Two of these upright toes, side by side, carry each foot of a walking toy dinosaur and hold a 10 mm roller between them. Measure forward and up, in mm, from a point on the middle plane of the 3 mm foot plate above. That plate has slots 19.5 and 17.5 long, centred at -18.3 and 3.3, and its front edge is cut back to 21 at each toe; a 3 mm cap on top of it has to be wedged between 12 and 21. Bars of 5 by 3 cross at (-12.5, -4.5) and (2, -4.5). The roller's axis is at (28.9, -5.5), and its carrier has a lug, 8 by 3, at (18.8, -5.4), rising 7 degrees forward. The floor passes 5 below the roller's axis and rises 9 degrees forward against the plate; the foot must also rest on it 70 or more behind the roller. A press on the animal's back puts up to 17 N on one toe. Yearly need: 160,000, for assembly by hand without glue.

One flat piece can do all of this, so it is laser-cut 3 mm plywood. Two humps rise through the foot plate's slots. The front one ends at 12 mm and the claw starts at 21, so the cap wedges between them and locks the toe.

The heel has a 4 mm flat, cut to the slope of the floor, 74 to 78 mm behind the roller. Between heel and roller the sole stays clear of the floor, so only those two places touch.

In the gap between the humps the toe is 8.5 mm deep. With 17 N midway along the 76 mm from heel to roller, it sees 17 × 76/4/36 = 9 MPa.

The weakest place is the opening for the lug. A press that comes down over the roller puts all 17 N on it, 10 mm ahead of the lug's middle, so the lug's front end pushes up with about 17/2 + 17 × 10/5.3 = 41 N. The strips of wood over and under the opening share that. The upper one is 6.6 mm long and only 2.1 mm deep at its front end; with 20 N, bent to an S, it sees about 20 × 3.3/2.2 = 30 MPa. Birch plywood bears some 40 MPa in its plane along the grain of its faces, but only 20 to 30 across it, so the toe must be cut from birch with that grain lengthwise.

The openings for the bars and the lug are 0.08 mm tight, with crush bumps. About 3 mm of wood remains under the lug, and 2 mm over its front end.

The part in OpenSCAD (millimetres):

```openscad
// Middle toe, with X forward and Y up. The brief's datum is at (0, 14) here,
// and the foot plate (the deck) falls 7 degrees toward the front.

$fn = 96;

PLY = 3;
GRIP = 0.08;  // slots and mortises are this much under size
NIB = 0.15;  // a bump on each flank crushes, and takes up the scatter of sheet and cut
NIB_R = 2;
ROLLER_AT = [28, 5];
TYRE_D = 10;
LEAN = 2;
SIDES = [-1, 1];  // the two flanks of an opening
DECK_Z = 14;
DECK_SLOPE = 7;
FOOT_BARS = [-12.5, 2];
FOOT_BAR_C = -4.5;
FOOT_BAR_W = 5;
CLAW_A = 21;
CLAW_C = 1.5 * PLY;
CAP_A = 12;
HEEL_A = -40;
HEEL = [for (x = [-46, -50])
    [x, ROLLER_AT[1] + (x - ROLLER_AT[0]) * tan(LEAN) - TYRE_D / 2 / cos(LEAN)]];
MID_SOLE = [[23.5, 18], [26.5, 16], [29.5, 10.5], [33, 7], [34, 4.5], [32, 3], [28, 2.5], [23, 1.5],
    [14, 2], [0, 4], [-14, 5.5], [-26, 6], [-33, 3.5], [-39, 0], HEEL[0]];
SPUR = [HEEL[1], [-52, 0], [-50.5, 5], [-47.5, 10], [-43.5, 15]];
MID_HUMPS = [[-28, -8.5], [-5.5, CAP_A]];
HUMP_C = 8.5;
CRADLE_LUG_X = -10;
CRADLE_LUG_L = 8;
PAWL_Z = 2.9;
CURVE_STEPS = 24;  // facets between two points of a smooth curve


// Velocity at the end of a curve, from the cubic through its four outermost points.
// v and h hold the mean velocities and lengths of the three spans, outermost first.
function end_velocity(v, h) =
    let (b = (v[1] - v[0]) / (h[0] + h[1]),
         c = ((v[2] - v[1]) / (h[1] + h[2]) - b) / (h[0] + h[1] + h[2]))
    v[0] - h[0] * b + h[0] * (h[0] + h[1]) * c;

// Velocities at points i to the last, for continuous curvature.
// The velocity at point i - 1 is p - q * (velocity at point i).
function velocities(v, h, last, p, q = 0, i = 1) =
    i == len(h) ? [last] :
    let (den = 2 * (h[i - 1] + h[i]) - h[i] * q,
         p_i = (3 * (h[i] * v[i - 1] + h[i - 1] * v[i]) - h[i] * p) / den,
         q_i = h[i - 1] / den,
         rest = velocities(v, h, last, p_i, q_i, i + 1))
    concat([p_i - q_i * rest[0]], rest);

// A smooth cubic curve through four points or more, spaced by chord length.
function curve(points) =
    let (n = len(points) - 1,
         h = [for (i = [0:n - 1]) norm(points[i + 1] - points[i])],
         v = [for (i = [0:n - 1]) (points[i + 1] - points[i]) / h[i]],
         first = end_velocity([v[0], v[1], v[2]], [h[0], h[1], h[2]]),
         last = end_velocity([v[n - 1], v[n - 2], v[n - 3]], [h[n - 1], h[n - 2], h[n - 3]]),
         m = concat([first], velocities(v, h, last, first)))
    concat(
        [for (i = [0:n - 1], k = [0:CURVE_STEPS - 1])
            let (t = k / CURVE_STEPS, u = 1 - t)
            u * u * (1 + 2 * t) * points[i] + t * t * (3 - 2 * t) * points[i + 1]
                + h[i] * t * u * (u * m[i] - t * m[i + 1])],
        [points[n]]);

// A point of the deck's slanted frame, in the sketch that holds it.
function deck_point(a, c) = [
    a * cos(DECK_SLOPE) + c * sin(DECK_SLOPE),
    DECK_Z - a * sin(DECK_SLOPE) + c * cos(DECK_SLOPE)];


module on_deck() {
    translate([0, DECK_Z]) rotate(-DECK_SLOPE) children();
}

// A closed, tight hole for a tenon, with a low bump on each flank.
module mortise(length) {
    difference() {
        square([length - GRIP, PLY - GRIP], center = true);
        for (side = SIDES)
            translate([0, side * ((PLY - GRIP) / 2 + NIB_R - NIB)])
                circle(NIB_R);
    }
}

// A hump that comes up through the deck, in the deck's frame.
module hump(start, end) {
    polygon(concat(
        [[start, -PLY]],
        curve([[start, PLY], [start + 1.5, HUMP_C - 2], [start + 6, HUMP_C],
            [end - 6, HUMP_C - 0.5], [end - 1.5, HUMP_C - 2.5], [end, PLY]]),
        [[end, -PLY]]));
}

// A toe under the deck, with its claw in front and its humps coming up through it.
module toe() {
    polygon(concat(
        [deck_point(CLAW_A, -PLY / 2)],
        curve(concat([deck_point(CLAW_A, CLAW_C)], MID_SOLE)),
        curve(concat(SPUR, [deck_point(HEEL_A, -PLY / 2)]))));
    on_deck()
        for (span = MID_HUMPS)
            hump(span[0], span[1]);
}


linear_extrude(height = PLY, center = true)
    difference() {
        toe();
        on_deck()
            for (a = FOOT_BARS)
                translate([a, FOOT_BAR_C]) mortise(FOOT_BAR_W);
        translate([ROLLER_AT[0] + CRADLE_LUG_X, ROLLER_AT[1] + PAWL_Z - PLY / 2])
            mortise(CRADLE_LUG_L);  // for the wheel unit
    }
```
